- Two of these hang a 3.3 kg power strip in a cabinet's keyholes.
- Datum: outer face of a loose steel spacer, 20 mm across and 3 thick with a 4.3 bore, which the button clamps to the strip.
- Keyhole: sheet of 1.5 to 2 mm, lying on the spacer. It takes a head of 12 mm and a neck of 6.5 mm.
- Strip: behind the spacer come a 1.2 mm cover and an M4 nut that ends 2 mm inside it. Live parts begin 11.5 mm inside the cover.
- Loads: 60 N pulling outwards; the whole weight, 32 N, sideways on one button.
- It must come out with a hand tool from the head's side.
- Dry room, 40,000 a year.

A headed pin with a thread suits cold heading: C10C steel, thread rolled, then zinc plated. The 12 mm head is 1.85 times the neck's diameter, which can be upset without cutting.

The neck is 6.5 mm across and 2.3 mm long, so the thickest sheet still has 0.3 mm of play and slides in. The head is 2.5 mm high, with a 0.5 mm chamfer to find the keyhole. A 3 mm hexagon socket goes through the head's full height, so the button unscrews with a key.

The M4 thread is 8 mm long. Spacer, cover and nut take 6.2 mm; the end stands 1.8 mm past the nut and stays 7.7 mm from live parts.

Sideways, 32 N at no more than 6.5 mm from the nut bends the thread's 3.0 mm³ root section by about 70 MPa, even if the spacer gives no support. The 60 N pull adds 8 MPa.

The model, in CadQuery:

```python
"""Hanging button."""

import math

import cadquery as cq

HANGER_HEAD, HANGER_NECK, HANGER_THREAD, HANGER_SOCKET = (12, 2.5), (6.5, 2.3), (4, 8), 3  # the neck takes a rack's sheet of 1.5 to 2


def level(z):
    return cq.Workplane("XY", origin=(0, 0, z))


top = HANGER_NECK[1] + HANGER_HEAD[1]
thread = level(0).circle(HANGER_THREAD[0] / 2).extrude(-HANGER_THREAD[1])
neck = level(0).circle(HANGER_NECK[0] / 2).extrude(HANGER_NECK[1])
head = level(top).circle(HANGER_HEAD[0] / 2).extrude(-HANGER_HEAD[1]).edges(">Z").chamfer(0.5)
socket = level(top).polygon(6, HANGER_SOCKET / math.cos(math.pi / 6)).extrude(-HANGER_HEAD[1])

hanger = thread.union(neck).union(head).cut(socket)

result = hanger
```
